A 135 g quadcopter stands on two of these, one on each side, so 200,000 are needed a year. Take the point on the floor below the aircraft's middle as datum. The body offers two sockets at x 29.3, y ±29.3 mm, with mouths facing down at z 60.3. Each is 9.5 mm deep and open at the top, and tapers from 4.3 to 4.0 mm across, with a flat 1.65 mm from its axis on the +x side. A camera hangs between the skids and reaches up to 25.2 mm sideways from the middle. The aircraft may drop 1 m onto one skid, which is 1.3 J. An owner must be able to fit and remove the skid by hand, and only the right way round.

A 1.3 J drop on one side calls for something that bends, so the skid is a polypropylene loop: two legs and a 3.8 mm round bar. The legs lean outward from the sockets to x 36.5 mm, which widens the stance to 73 mm and keeps them away from the camera. They grow from a 3.8 mm round at the foot to a 13 × 4.4 mm oval at the body, where the bending is greatest.

A tapered peg on each leg fills its socket and ends 0.04 mm tight. Its end is split by a 1.3 mm slit, and barbs 0.4 mm high spring out over the socket's open top. Their faces slope at 45°, so a firm pull closes the peg again. A flat 1.5 mm from the peg's axis matches the socket's and keys the skid.

The mould opens sideways, with its parting line along the widest line of legs and bar, so no slides are needed.

The model, in CadQuery:

```python
"""Skid. A loop of two legs, which stand on the diagonals of two arms, and a bar. Heights count from the floor."""

import math
import cadquery as cq

SEAM = 79                      # above the floor
PAD_AT = 41.4
PAD_BOTTOM = -18.7
LEG = [(4.2, 51.6, 1.9, 1.9), (20, 51.1, 2, 2), (32, 50.6, 2.15, 2.15), (40, 49.4, 2.5, 2.2), (49, 45.6, 3.9, 2.2), (55, 43, 5.4, 2.2), (SEAM + PAD_BOTTOM, PAD_AT, 6.5, 2.2)]
PEG_D, PEG_L, PEG_GRIP, PEG_TAPER = 4, 9.5, 0.04, 0.16
PEG_BARB, PEG_FACE, PEG_HEAD, PEG_SLIT, PEG_SLIT_FROM = 0.4, 45, 2.2, 1.3, 4.6      # the barbs' sloping faces let a hand pull the skid off again
PEG_FLAT = 1.5                 # from a peg's axis to its flat, which faces sideways: a skid fits one way only


def slope(degrees):
    return math.tan(math.radians(degrees))


def polar(r, degrees):
    return r * math.cos(math.radians(degrees)), r * math.sin(math.radians(degrees))


def blend(rows, x):
    """The row at x, on curves through the given rows that never overshoot them."""
    k = min(max(sum(r[0] <= x for r in rows) - 1, 0), len(rows) - 2)
    step = rows[k + 1][0] - rows[k][0]
    t, out = min(max((x - rows[k][0]) / step, 0), 1), []
    for i in range(1, len(rows[0])):
        rate = lambda j: (rows[j + 1][i] - rows[j][i]) / (rows[j + 1][0] - rows[j][0])
        mean = lambda p, q: 2 * p * q / (p + q) if p * q > 0 else 0
        p, q = mean(rate(max(k - 1, 0)), rate(k)), mean(rate(k), rate(min(k + 1, len(rows) - 2)))
        out.append((1 + 2 * t) * (1 - t) ** 2 * rows[k][i] + t * (1 - t) ** 2 * step * p + t * t * (3 - 2 * t) * rows[k + 1][i] + t * t * (t - 1) * step * q)
    return out


def turned(corners):
    """A ring or disc about z through (r, z) corners."""
    return cq.Workplane("XZ").polyline(corners).close().revolve(360, (0, 0, 0), (0, 1, 0))


def leg_rows():
    """Even rows along a skid's leg: height, reach, half length and half width."""
    low, high = LEG[0][0], LEG[-1][0]
    return [(z := low + (high - low) * k / 14, *blend(LEG, z)) for k in range(15)]


def skid_peg():
    """A split peg whose barbs spring out over the top of its socket"""
    r, neck, top = (PEG_D + PEG_GRIP) / 2, PEG_L + 0.1, PEG_L + PEG_HEAD
    barbs = turned([(0, neck), (r, neck), (PEG_D / 2 + PEG_BARB, neck + PEG_BARB * slope(PEG_FACE)), (PEG_D / 2 + PEG_BARB, neck + 0.7), (r - 0.3, top), (0, top)])
    flat = cq.Workplane("XY", origin=(PEG_FLAT, 0, 0)).box(PEG_D - PEG_FLAT, 2 * PEG_D, top, centered=(False, True, False))
    slit = cq.Workplane("YZ").center(0, top).slot2D(2 * (top - PEG_SLIT_FROM), PEG_SLIT, 90).extrude(PEG_D, both=True)
    return (
        barbs.intersect(cq.Workplane("XY").box(0.6 * PEG_D, 2 * PEG_D, 2 * top))
        .union(turned([(0, 0), (PEG_D / 2 + PEG_TAPER, 0), (r, neck), (0, neck)]))
        .cut(flat)
        .cut(slit)
    )


z, reach, r, _ = LEG[0]
x, y = polar(reach, 45)

sections = [
    cq.Wire.makeEllipse(long, wide, cq.Vector(*polar(at, 45), height), cq.Vector(0, 0, 1), cq.Vector(1, 1, 0))
    for height, at, long, wide in leg_rows()
]
leg = cq.Workplane(obj=cq.Solid.makeLoft(sections)).union(skid_peg().translate((*polar(PAD_AT, 45), LEG[-1][0])))

bend = z - r
dy, dz = polar(bend, -45)
path = (
    cq.Workplane("YZ", origin=(x, 0, 0))
    .moveTo(y, z)
    .threePointArc((y - bend + dy, z + dz), (y - bend, r))
    .lineTo(0, r)
)
bar = cq.Workplane("XY", origin=(x, y, z)).circle(r).sweep(path)

result = bar.union(leg).mirror("XZ", union=True)
```
